Thirteen of these plates form the middle strip of a milling machine's fixed work table, 78 a year. Each fills a place 1,200 mm wide and 1,150 mm long, with other plates against up to four edges, and must offer 28 mm T-slots to DIN 650, running lengthwise at 300 mm pitch and starting 150 mm from the side edges. It is held down on four M16 levelling jacks, 520 mm to each side of its centre and 480 mm ahead of and behind it. Measured from the foundation, the jacks' 60 mm heads end at 185 mm, their 75 mm nuts at 40 mm, and the table's face is at 250 mm. Work loads it with 5 t per square metre, under coolant and chips.

The face stands 65 mm above the jacks, so the deck is 65 mm thick. The slots go 50 mm deep and leave 15 mm, so a rib runs under each. Ribs 140 mm high end 5 mm above the jack nuts.

Such a ribbed underside suits a sand casting in iron; only the deck needs machining: its face, edges, slots and screw holes, and on its underside four seats 70 mm across for the jacks' heads, 65 mm below the face. The casting gets 3 mm to spare at these seats. The ribs are 16 mm thick at their lower edge, with 1.5° draft, 6 mm fillets at the deck and 10 mm pocket corners. They start 8 mm inside the deck's edge, so that rough sides don't keep neighbours apart.

The load is 68 kN. Across 1,040 mm between jacks that is 68 × 1.04 / 8 = 8.8 kN m. The four cross ribs alone, taken 155 mm high with the skin, have 4 × 16 × 155² / 6 = 256,000 mm³, which gives 34 MPa. The screw heads sit in 22 mm counterbores, below the face.

The model, in build123d:

```python
"""Table middle plate."""

import math
from build123d import *

CLEARANCE = {4: 4.5, 6: 6.6, 8: 9, 10: 11, 12: 13.5, 14: 15.5, 16: 17.5, 24: 25}  # ISO 273
TABLE_TOP = 250
TABLE_L = 1150  # short plates, laid end to end; the slots run on across their joints
TABLE_MIDDLE_W = 1200
SLOT_PITCH = 300
SLOT_W, SLOT_NECK, SLOT_HEAD_W, SLOT_HEAD_H = 28, 30, 48, 20  # T-slot DIN 650 - 28
DECK_T, TABLE_RIB, TABLE_RIB_H, TABLE_INSET, TABLE_DRAFT, TABLE_CELLS = 65, 16, 140, 8, 1.5, 3  # ribbed underside
CELL_R, TABLE_FILLET = 10, 6
JACK_IN, JACK_Y, JACK_SCREW, JACK_SINK_D, JACK_SINK = 80, 480, 16, 26, 22  # each plate is screwed down on four jacks


def corners(w, h):
    return [(a * w / 2, b * h / 2) for a in (-1, 1) for b in (-1, 1)]


def spread(length, pitch):
    """The middles of equal steps along a length that is centred on 0."""
    count = round(length / pitch)
    return [(k - (count - 1) / 2) * pitch for k in range(count)]


def both_halves(right):
    return right + [(-x, y) for x, y in reversed(right)]


def shape(points):
    with BuildSketch() as sketch:
        with BuildLine():
            Polyline(*points, close=True)
        make_face()
    return sketch.sketch


def table_slots(width):
    return spread(width, SLOT_PITCH)


def table_cell(w, length):
    """One drafted pocket between the ribs, filleted at the deck and rounded in its corners."""
    mouth = Plane.XY.offset(TABLE_TOP - DECK_T - TABLE_RIB_H)
    with BuildPart() as cell:
        with BuildSketch(mouth):
            Rectangle(w, length)
        extrude(amount=TABLE_RIB_H, taper=TABLE_DRAFT)
        fillet(cell.edges().group_by(Axis.Z)[-1], TABLE_FILLET)
        with BuildSketch(mouth):
            RectangleRounded(w, length, CELL_R)
        extrude(amount=TABLE_RIB_H, taper=TABLE_DRAFT, mode=Mode.INTERSECT)
    return cell.part


def table_ribs(width):
    """The grid under a table plate's deck; a rib runs under each slot."""
    w, length, h = width - 2 * TABLE_INSET, TABLE_L - 2 * TABLE_INSET, TABLE_RIB_H
    rim = TABLE_RIB / 2 + h * math.tan(math.radians(TABLE_DRAFT))
    lines = [rim - w / 2, *(x for x in table_slots(width) if abs(x) < w / 2), w / 2 - rim]
    step = (length - 2 * rim) / TABLE_CELLS
    cells = [Pos((left + right) / 2, y, 0) * table_cell(right - left - TABLE_RIB, step - TABLE_RIB) for left, right in zip(lines, lines[1:]) for y in spread(TABLE_CELLS * step, step)]
    with BuildPart() as ribs:
        with BuildSketch(Plane.XY.offset(TABLE_TOP - DECK_T)):
            RectangleRounded(w, length, 3 * CELL_R)
        extrude(amount=-h, taper=TABLE_DRAFT)
        add(cells, mode=Mode.SUBTRACT)
    return ribs.part


def jack_holes(width):
    return corners(width - 2 * JACK_IN, 2 * JACK_Y)


width = TABLE_MIDDLE_W

neck, head = TABLE_TOP - SLOT_NECK, TABLE_TOP - SLOT_NECK - SLOT_HEAD_H
slot = shape(both_halves([(SLOT_W / 2, TABLE_TOP), (SLOT_W / 2, neck), (SLOT_HEAD_W / 2, neck), (SLOT_HEAD_W / 2, head)]))
with BuildPart() as table:
    with BuildSketch(Plane.XY.offset(TABLE_TOP)):
        Rectangle(width, TABLE_L)
    extrude(amount=-DECK_T)
    add(table_ribs(width))
    with BuildSketch(Plane.XZ):
        with Locations(*((x, 0) for x in table_slots(width))):
            add(slot)
    extrude(amount=TABLE_L, both=True, mode=Mode.SUBTRACT)
    with Locations(*((x, y, TABLE_TOP) for x, y in jack_holes(width))):
        CounterBoreHole(CLEARANCE[JACK_SCREW] / 2, JACK_SINK_D / 2, JACK_SINK, DECK_T + 1)

result = table.part
```
